Design the housing for a small magnetic switch, 4,000 a year. x is measured from its fixing screw, z from its underside, which lies on a flat spacer.

Inside goes a board of 19 x 10.2 x 0.8 mm, from x = 5.1 to 24.1, with its lower face at z = 1.4. Parts stand up to 2.5 mm above it. Clear resin is then poured in from the underside to hold everything, and stops at z = 0.7. A 2 mm light pipe comes out on top at x = 15.9, 3.3 mm off the middle. The 3.4 mm lead leaves at the far end at z = 4.1, in a grommet for a 4.4 mm hole and a 1.2 mm wall.

The screw is M3 with a 5.6 mm head. It clamps with about 800 N and allows 1.7 mm of housing under its head. A key on the spacer, 10.5 mm wide and 0.6 mm high, enters the opening at x = 21.6. Ambient reaches 60 °C.

Pouring from below suggests a cup, open at its underside. It is 22 x 13.2 x 8 mm with 1.2 mm walls, so the opening is 10.8 mm wide and takes both board and key. Four small ribs reach down from the roof to z = 2.2. The board is laid against them, which sets its height before the resin goes in.

The screw sits outside the cup on a tab 7 mm long and 1.7 mm thick. Under the head 800 N acts on about 16 mm², some 51 MPa, so I use PBT with 30% glass. A gusset on each side of the tab ties it to the end wall, and the root between them is rounded 0.4 mm.

The mould parts at the open side, and the lamp's hole and screw hole draw with it. Only the lead's hole needs a side core. Walls have 1 degree of draft.

The part in CadQuery (millimetres):

```python
"""Switch case. x = 0 is the outside of the cup's end wall at the tab; the fixing screw is at x = -3.6."""

import math

import cadquery as cq

EDGE = 0.3  # how far the end wall above the tab leans back at its top
DRAFT = 1
CASE_L, CASE_W, CASE_H, CASE_WALL, CASE_R, ROOT_R = 22, 13.2, 8, 1.2, 1, 0.4
ROOM_W = CASE_W - 2 * CASE_WALL
TAB_L, TAB_T, TAB_HOLE, TAB_HOLE_X, GUSSET_H = 7, 1.7, 3.4, -3.6, 5
BOARD_T = 0.8
BOARD_Z = 1.4
POST_T, POST_REACH, POST_PITCH = 0.8, 1.2, 16
LAMP_AT = (12.3, -3.3)
LAMP_D = 2
LEAD_Z = 4.1
LEAD_HOLE = 4.4


def case_plan():
    return cq.Sketch().rect(CASE_L + TAB_L, CASE_W).vertices().fillet(CASE_R)


def case_room():
    """The room in the switch case, open at z = 0."""
    plan = cq.Sketch().rect(CASE_L - 2 * CASE_WALL, ROOM_W).vertices().fillet(2 * ROOT_R)
    return (
        cq.Workplane("XY", origin=(CASE_L / 2, 0, 0))
        .placeSketch(plan)
        .extrude(CASE_H - CASE_WALL, taper=DRAFT)
        .faces(">Z")
        .edges()
        .fillet(ROOT_R)
    )


def flared_block(length, width, height):
    """A block on z = 0 that widens upwards by the draft, with sharp corners."""
    growth = 2 * height * math.tan(math.radians(DRAFT))
    return (
        cq.Workplane("XY")
        .rect(length, width)
        .workplane(offset=height)
        .rect(length + growth, width + growth)
        .loft(ruled=True)
    )


room = case_room()
case = (
    cq.Workplane("XY", origin=((CASE_L - TAB_L) / 2, 0, 0))
    .placeSketch(case_plan())
    .extrude(CASE_H, taper=DRAFT)
)

# the tab, between two gussets
case = case.cut(flared_block(2 * TAB_L + 2, ROOM_W, CASE_H).translate((-TAB_L - 1, 0, TAB_T)))
case = case.cut(
    cq.Workplane("XZ")
    .polyline([(-TAB_L, TAB_T + 1), (0, GUSSET_H), (EDGE, CASE_H), (-TAB_L, CASE_H)])
    .close()
    .extrude(CASE_W, both=True)
)
case = case.edges(
    cq.selectors.BoxSelector((1 - TAB_L, -CASE_W / 2, TAB_T - 0.05), (1, CASE_W / 2, TAB_T + 0.05))
).fillet(ROOT_R)
case = case.cut(room)

# ribs that the board lies against
rib = flared_block(POST_T, POST_REACH, CASE_H - CASE_WALL - BOARD_Z - BOARD_T).val()
ribs = (
    cq.Workplane("XY", origin=(CASE_L / 2, 0, BOARD_Z + BOARD_T))
    .rarray(POST_PITCH, ROOM_W - POST_REACH / 2, 2, 2)
    .eachpoint(lambda loc: rib.moved(loc), useLocalCoordinates=True)
)
case = case.union(ribs)

case = case.cut(
    cq.Workplane("XY", origin=(TAB_HOLE_X, 0, 0)).circle(TAB_HOLE / 2).extrude(CASE_H)
)
case = case.cut(
    cq.Workplane("XY", origin=(*LAMP_AT, CASE_H)).circle(LAMP_D / 2).extrude(-CASE_WALL)
)
case = case.cut(
    cq.Workplane("YZ", origin=(CASE_L, 0, LEAD_Z)).circle(LEAD_HOLE / 2).extrude(-2 * CASE_WALL)
)

result = case
```
